This fitting holds the insulator of a 27 kV pole-mounted fuse at mid-length and is its only support; 20,000 are needed a year. Take the middle of the upright 20 mm glass-epoxy rod as datum. The fitting grips the rod there and reaches back to a crossarm bracket, where one M12 or half-inch bolt passes 92 mm behind the rod's axis and 10 mm below the datum. The seat slopes down away from the rod at 22 degrees, so that the rod leans forward on a level bracket.

Silicone is moulded over the grip as a 40 mm collar from 22 mm below to 32 mm above the datum, with at least 6 mm of cover, and over the arm out to 39 mm from the axis. A hook stick can load the fuse with 200 N parallel to the rod, 208 mm in front of it. It stays outdoors for life.

A sleeve, an arm and a tilted pad in one piece suit investment casting in steel, with the bolt hole drilled and the whole galvanised. The sleeve is 40 mm long and 27 mm across, which leaves 6.5 mm of silicone in the collar. Its 20.3 mm bore slides over the rod, and the 3.35 mm wall is thin enough to crimp.

The arm is 17 mm round and runs into a pad 40 mm wide and 8 mm thick. Where the pad leaves the arm, 200 N bends it with 200 x (208 + 74) = 56 Nm. Over 40 x 8² / 6 = 427 mm³ that is about 130 MPa. Across the 14 mm hole only 26 mm of width remains, and the figure would be about 216 MPa if the bolt and bracket gave no help. That is the place to watch, so the bolt must be tight. The hole clears a half-inch bolt by 1.3 mm.

CAD program (OpenSCAD, mm):

```openscad
// Centre fitting.

$fn = 96;

CORE_D = 20;
SOCKET_D = 27;
SOCKET_BORE = CORE_D + 0.3;  // before the crimp
SLEEVE_D = SOCKET_D;
SLEEVE_L = 40;
ARM_D = 17;
ARM_L = 68;
PAD_L = 42;
PAD_W = 40;
PAD_T = 8;
LEAN = 22;
PAD_HOLE = 14;  // for the M12 or 1/2 inch bolt of a NEMA crossarm bracket
PAD_HOLE_AT = 26;
eps = 0.1;

function unit(v) = v / norm(v);
function xy(c) = [c[0], c[1]];

// points of the arc of radius r that rounds corner b between a and c
function corner_arc(a, b, c, r) =
    let (
        u = unit(a - b),
        v = unit(c - b),
        half = acos(u * v) / 2,
        centre = b + unit(u + v) * r / sin(half),
        start = b + u * r / tan(half) - centre,
        from = atan2(start[1], start[0]),
        turn = (u[0] * v[1] - u[1] * v[0] < 0 ? 1 : -1) * (180 - 2 * half),
        steps = ceil($fn * abs(turn) / 360)
    )
    [for (i = [0 : steps]) centre + r * [cos(from + turn * i / steps), sin(from + turn * i / steps)]];

// corners are [x, y] or [x, y, radius]
module outline(corners) {
    n = len(corners);
    polygon([
        for (i = [0 : n - 1])
            let (c = corners[i])
            for (p = len(c) > 2
                    ? corner_arc(xy(corners[(i + n - 1) % n]), xy(c), xy(corners[(i + 1) % n]), c[2])
                    : [c])
                p
    ]);
}

module turned(corners) {
    rotate_extrude() outline(corners);
}

module pad_place() {
    translate([-ARM_L, 0, 0]) rotate([0, -LEAN, 0]) children();
}

module centre_casting() {
    difference() {
        union() {
            cylinder(d = SLEEVE_D, h = SLEEVE_L, center = true);
            rotate([0, -90, 0])
                turned([[0, 0], [ARM_D / 2, 0], [ARM_D / 2, ARM_L - 1, 6], [2, ARM_L + 6], [0, ARM_L + 6]]);
            pad_place()
                linear_extrude(height = PAD_T, center = true)
                    outline([
                        [5, -4], [5, 4],
                        [-3, PAD_W / 2, 6], [-PAD_L, PAD_W / 2, 8],
                        [-PAD_L, -PAD_W / 2, 8], [-3, -PAD_W / 2, 6]
                    ]);
        }
        cylinder(d = SOCKET_BORE, h = SLEEVE_L + 2 * eps, center = true);
    }
}

module fitting() {
    difference() {
        centre_casting();
        pad_place()
            translate([-PAD_HOLE_AT, 0, 0])
                cylinder(d = PAD_HOLE, h = PAD_T + 2 * eps, center = true);
    }
}

fitting();
```
